Two upright closing springs of a circuit breaker stand on one cap, which rises 30 mm to charge them. A rod guides each spring. Heights are from the cap's underside, springs discharged.
- Cap: 8 mm thick, 9 mm bore; the rod travels with it.
- Fixed seat above the spring: from 142 to 152 mm, bore 10.2 mm. Nylon spring guides below it have the same bore.
- At full charge one rod must push in a switch plunger by 2 mm; its tip stands at 183 mm. The other rod must lift an indicator's toe from 180.4 mm. Both rods are to be alike.
- Spring: 151 mm free, 130 mm discharged, 11.6 N/mm.
- For fitting, a 3 mm service pin must hold each spring between cap and seat, about 3.5 mm shorter than discharged.
- Indoor use, 4,000 a year.

The switch sets the length. The rod's end must reach 185 mm after a lift of 30 mm, so the rod is 155 mm long. Discharged, it still stands 3 mm above the seat and is guided over the seat's full thickness. On the other side the same rod lifts the indicator by 4.6 mm.

It is turned from 10 mm drawn stainless bar. The drawn surface slides in the 10.2 mm bores as it is, with no plating to wear off. Only the lowest 8 mm are turned down, to 9.03 mm, and pressed into the cap; the shoulder sets the depth.

A 3 mm cross hole lies 5 mm below the top. Once the cap has been squeezed up 3.5 mm, the hole clears the seat, and a pin through it rests on the seat's upper face. The rod then holds 11.6 N/mm x 24.5 mm = 0.28 kN in tension through its press fit.

The model, in OpenSCAD:

```openscad
// Guide rod. A service pin through its cross hole cages the springs under their seat while they are fitted or taken out

$fn = 96;

TIGHT = 0.03;  // on a shaft that is pressed into a reamed hole
CAP_T = 8;
GUIDE_ROD = 155;
CAGING_HOLE = 3;

rod_d = 10;
cap_d = 9 + TIGHT;
lead = 0.3;
eps = 0.1;

// The rod's body, with both ends chamfered by lead
module turned() {
    rotate_extrude()
        polygon([
            [0, 0],
            [cap_d / 2 - lead, 0],
            [cap_d / 2, lead],
            [cap_d / 2, CAP_T],
            [rod_d / 2, CAP_T],
            [rod_d / 2, GUIDE_ROD - lead],
            [rod_d / 2 - lead, GUIDE_ROD],
            [0, GUIDE_ROD]
        ]);
}

difference() {
    turned();
    translate([0, 0, GUIDE_ROD - 5])
        rotate([90, 0, 0])
            cylinder(d = CAGING_HOLE, h = rod_d + 2 * eps, center = true);
}
```
